- Rear half of a tilting drone camera box; it also carries the antenna. 50,000 a year. Datum: middle of the tilt axis, in the seam; x left, y back, z up.
- Front half: 23.6 x 19.6 outline, 1.1 wall. Dowels 1.2 x 2 at (x, z) = (10, 8), (-10, -8). Pilots for 1.4 mm screws, 2.7 heads, at (-9.2, 7.2), (9.2, -7.2).
- Bushes with a 4.2 waist on the axis, both sides.
- Boards 14.6 square, rear face y 1.8; shield to y 3.8, pressed forward by foam that wants a 2.8 gap. A 6 mm tab at x -4.3 leaves through the top, two 0.8 wires through the right. Heat 0.9 W.
- Antenna: 3.0 whip below a 4.8 sleeve.
- Yoke behind: free to y 12.9 between x 5.3 and 14. Its central tooth stops a flat back at y 7.7 at 30 degrees up; its underside, z -1.0 from y 10.5, serves the stop at 5 down.

The foam's gap and the upper stop fix the depth together. Shield at 3.8, gap 2.8 and a 1.1 mm wall put the back face at 7.7 mm, just where the tooth wants it. A thin gusset below reaches 12.3 mm back, and its top lies flat under the tooth at 5 degrees down.

I mould it in ABS, which is stiff enough for a thin box and takes small snaps. Ribs with steps stand 0.6 mm behind the boards, so the foam, not the case, presses them. The screws seat 3.4 mm behind the seam in widened corner posts.

The antenna lies in a sloping groove in the back. A 2 mm long clip grips its whip: 2.7 mm inside, with a barb that narrows the mouth to 2.2. The sleeve's shoulder rests on a step.

The top has a slot for the tab, the right side a notch 1.4 mm deep that pinches the two wires against the front half, and the floor two vents.

The model, in CadQuery:

```python
"""Case back."""

import math
import cadquery as cq

DRAFT, SHUT_OFF = 0.5, 3  # degrees: on walls, and where the steel of a mould shuts on steel
YOKE_T = 2.0
CASE_W, CASE_H, CASE_FRONT, CASE_BACK, CASE_WALL = 23.6, 19.6, 8.2, 7.7, 1.1
FRONT_CORNER = 3.6
BACK_CORNER = 2.0
AERIAL_TAB_X = -4.3
AERIAL_TAB_W = 6.0
CASE_SCREWS, DOWELS = [(-9.2, 7.2), (9.2, -7.2)], [(10, 8), (-10, -8)]
POST_D = 3.5
COLLAR_D = 5
DOWEL_D = 1.2
CASE_SCREW_D = 1.4
CASE_SCREW_HEAD = 2.7
CASE_SCREW_Y = 3.4
RIB_T, RIB_Z, UNIT_PLAY, UNIT_FLOAT = 1.1, 3.3, 0.15, 0.6  # the back's steps and screw collars stand off the boards by more than their scatter
LEAD_NOTCH_Z, LEAD_NOTCH_L, VENT_X, VENT_W, VENT_L = -4.8, 1.4, 4.2, 3.2, 4.5
TILT_RANGE = [-5, 30]
LUG_Y, LUG_T, LUG_FOOT = 12.3, 1.6, -8  # meets the yoke's tooth from below at the low end of the tilt
WAIST_D = 4.2
UNIT_SIDE = 14.6
UNIT_T = 1.0
TRANSMITTER_Y = 0.8
ANTENNA_BACK, ANTENNA_ACROSS, ANTENNA_OUT = 4, 20.5, 21.3  # it lies close to the case's back and clear of the yoke
ANTENNA = [(5.2, 3.2), (14, 4.8), (18, 3.0)]
CLIP_AT, CLIP_L, CLIP_H, CLIP_WALL, CLIP_BARB = (9.0, 8.55, 5.6), 2.0, 1.5, 1.1, 0.5
CLIP_D = ANTENNA[-1][1] - 0.3
CLIP_PLACE = cq.Location(CLIP_AT, (0, 1, 0), -ANTENNA_ACROSS)
CLIP_AXIS = CLIP_PLACE * cq.Location((0, 0, 0), (1, 0, 0), -ANTENNA_BACK)
CAMERA_WIRE = 0.8


def taper(height, draft=DRAFT):
    return height * math.tan(math.radians(draft))


def turned(profile, plane="XZ"):
    """A round piece from its half section (radius, distance along the axis)."""
    return cq.Workplane(plane).polyline(profile).close().revolve(360, (0, 0, 0), (0, 1, 0))


def placed(piece, location):
    return cq.Workplane(obj=piece.val().moved(location))


def case_body(way, inset):
    """One half of the case as a solid (way -1: the front); with an inset, the room inside it."""
    depth, corner = (CASE_FRONT, FRONT_CORNER) if way < 0 else (CASE_BACK, BACK_CORNER)
    half, high, deep = CASE_W / 2 - inset, CASE_H / 2 - inset, depth - inset
    lean = taper(deep, 1)
    side = (
        cq.Workplane("YZ", origin=(-CASE_W, 0, 0))
        .polyline([(-way * deep, -high - lean), (-way * deep, high + lean), (2 * way * deep, high - 2 * lean), (2 * way * deep, 2 * lean - high)])
        .close()
        .extrude(2 * CASE_W)
    )
    return (
        cq.Workplane("XY", origin=(0, 0, -CASE_H))
        .polyline([(-half, 0), (half, 0), (half - lean, way * deep), (lean - half, way * deep)])
        .close()
        .extrude(2 * CASE_H)
        .edges("|Z")
        .edges("<Y" if way < 0 else ">Y")
        .fillet(corner - inset)
        .intersect(side)
        .edges()
        .filter(lambda edge: abs(edge.Center().z) > high - 0.5 and abs(edge.Center().y) > 0.1)
        .fillet(0.5)
    )


def case_half(way, seat):
    """The hollow half with corner posts, stepped ribs whose steps lie at y = seat, and the notches that close round the bushes.
    In the back, two posts widen round the screws' heads."""
    outer, room, limit = case_body(way, 0), case_body(way, CASE_WALL), case_body(way, CASE_WALL / 2)
    floor = cq.Plane(origin=(0, way * CASE_FRONT, 0), xDir=(1, 0, 0), normal=(0, -way, 0))

    def posts(places, d, height):
        plan = (
            cq.Sketch()
            .push([(x + math.copysign(1, x), way * (z + math.copysign(1, z))) for x, z in places])
            .rect(d + 2, d + 2)
            .reset()
            .vertices()
            .fillet(d / 2)
        )
        return cq.Workplane(floor).placeSketch(plan).extrude(height, taper=DRAFT)

    fittings = posts(DOWELS + CASE_SCREWS, POST_D, CASE_FRONT)
    for reach, length in ((UNIT_SIDE / 2 + UNIT_PLAY, CASE_FRONT - 0.3), (UNIT_SIDE / 2 - 1.1, CASE_FRONT - abs(seat))):
        ribs = (
            cq.Workplane(floor)
            .rarray(2 * reach + 6, 2 * RIB_Z, 2, 2)
            .rect(6, RIB_T + 0.1)
            .rarray(1, 2 * reach + 6, 1, 2)
            .rect(RIB_T + 0.1, 6)
            .extrude(length, taper=DRAFT)
        )
        fittings = fittings.union(ribs)
    if way > 0:
        fittings = fittings.union(posts(CASE_SCREWS, COLLAR_D, CASE_FRONT - CASE_SCREW_Y + 1))
    fittings = fittings.intersect(limit)
    bushes = cq.Workplane("YZ", origin=(-CASE_W / 2 - 1, 0, 0)).circle(WAIST_D / 2 - 0.1).extrude(CASE_W + 2)
    return outer.cut(room).union(fittings).cut(bushes)


def antenna_bed():
    """The groove in which the dipole lies. The sleeve's shoulder stops on its step, and the clip's barb narrows its mouth."""
    (top, _), (sleeve, d), _ = ANTENNA
    r, step = CLIP_D / 2, ANTENNA_OUT - top - sleeve
    barb = CLIP_BARB - r
    bed = (
        cq.Workplane("XY", origin=(0, 0, -CASE_H / 2))
        .moveTo(r, 0)
        .lineTo(r, 2 * CLIP_H)
        .lineTo(barb, 2 * CLIP_H)
        .lineTo(barb, math.sqrt(r**2 - barb**2))
        .threePointArc((0, -r), (r, 0))
        .close()
        .extrude(CASE_H)
        .union(turned([(0, step - 0.6), (r + 0.15, step - 0.6), (d / 2 + 0.05, step + 0.6), (d / 2 + 0.05, CASE_H / 2), (0, CASE_H / 2)]))
    )
    return placed(bed, CLIP_AXIS)


def clip_window(short=0):
    """The opening through the wall under the clip's barb; it ends that far short of the barb's tip."""
    deep, tip = 4.5, CLIP_H - 0.3
    window = (
        cq.Workplane(cq.Plane(origin=(CLIP_BARB / 2 - CLIP_D / 2, tip - deep, 0), xDir=(1, 0, 0), normal=(0, 1, 0)))
        .rect(CLIP_BARB + 0.1 + 2 * taper(deep, SHUT_OFF), CLIP_L + 0.1 + 2 * taper(deep, SHUT_OFF))
        .extrude(deep - short, taper=SHUT_OFF)
    )
    return placed(window, CLIP_PLACE)


def antenna_clip():
    """The clip's block, and the swelling inside the case that keeps the wall's thickness behind the groove."""
    room = case_body(1, CASE_WALL / 2)
    (top, _), (sleeve, d), _ = ANTENNA
    step = ANTENNA_OUT - top - sleeve
    swelling = turned([(0, -CASE_H / 2), (CLIP_D / 2 + CASE_WALL, -CASE_H / 2), (CLIP_D / 2 + CASE_WALL, step - 1.2), (d / 2 + CASE_WALL, step), (d / 2 + CASE_WALL, CASE_H / 2), (0, CASE_H / 2)])
    height = CLIP_AT[1] + CLIP_H - CASE_BACK + BACK_CORNER
    block = cq.Workplane(origin=(0, CLIP_H - height / 2, 0)).box(CLIP_D + 2 * CLIP_WALL, height, CLIP_L)
    return placed(swelling, CLIP_AXIS).intersect(room).union(placed(block, CLIP_PLACE))


def tilt_lug():
    """A gusset on the case's back; its top lies flat under the yoke's tooth at the low end of the tilt."""
    down, root = math.radians(-TILT_RANGE[0]), CASE_BACK - CASE_WALL / 2
    top = lambda y: -YOKE_T / 2 / math.cos(down) - y * math.tan(down)
    tip = LUG_T / 2 - taper(LUG_Y - root, 2)
    plan = (
        cq.Workplane("XY")
        .polyline([(-LUG_T / 2, root), (LUG_T / 2, root), (tip, LUG_Y), (-tip, LUG_Y)])
        .close()
        .extrude(-CASE_H)
    )
    return (
        cq.Workplane("YZ", origin=(-LUG_T, 0, 0))
        .polyline([(root, top(root)), (root, LUG_FOOT), (LUG_Y, top(LUG_Y) - 1.2), (LUG_Y, top(LUG_Y))])
        .close()
        .extrude(2 * LUG_T)
        .intersect(plan)
    )


def make_case_back():
    clip, bed, window, lug = antenna_clip(), antenna_bed(), clip_window(1), tilt_lug()
    shell, shank, head = case_half(1, TRANSMITTER_Y + UNIT_T + UNIT_FLOAT), CASE_SCREW_D / 2 + 0.1, CASE_SCREW_HEAD / 2 + 0.1
    recess = turned([(0, 0), (shank, 0), (shank, CASE_SCREW_Y), (head, CASE_SCREW_Y), (head + taper(CASE_BACK - CASE_SCREW_Y, 0.7), CASE_BACK), (0, CASE_BACK)], "XY")
    back = (
        shell.union(clip)
        .union(lug)
        .cut(bed)
        .cut(window)
        .copyWorkplane(cq.Workplane("XZ"))
        .pushPoints(DOWELS)
        .cskHole(DOWEL_D + 0.2, DOWEL_D + 0.4, 90, CASE_BACK - 2.5)
    )
    for x, z in CASE_SCREWS:
        back = back.cut(recess.translate((x, 0, z)))
    # Slot for the transmitter's tab, two vents under it, and a notch that pinches the supply lead
    slot = cq.Workplane(origin=(AERIAL_TAB_X, 0, CASE_H / 2)).box(AERIAL_TAB_W + 1, 2 * (TRANSMITTER_Y + UNIT_T + 1), 2.4 * CASE_WALL)
    notch = cq.Workplane(origin=(-CASE_W / 2, 0, LEAD_NOTCH_Z)).box(2.4 * CASE_WALL, 2 * LEAD_NOTCH_L, CAMERA_WIRE + 0.2)
    vents = cq.Workplane(origin=(0, 0, -CASE_H / 2)).rarray(2 * VENT_X, 1, 2, 1).box(VENT_W, 2 * VENT_L, 2.4 * CASE_WALL)
    return back.cut(slot).cut(notch).cut(vents)


result = make_case_back()
```
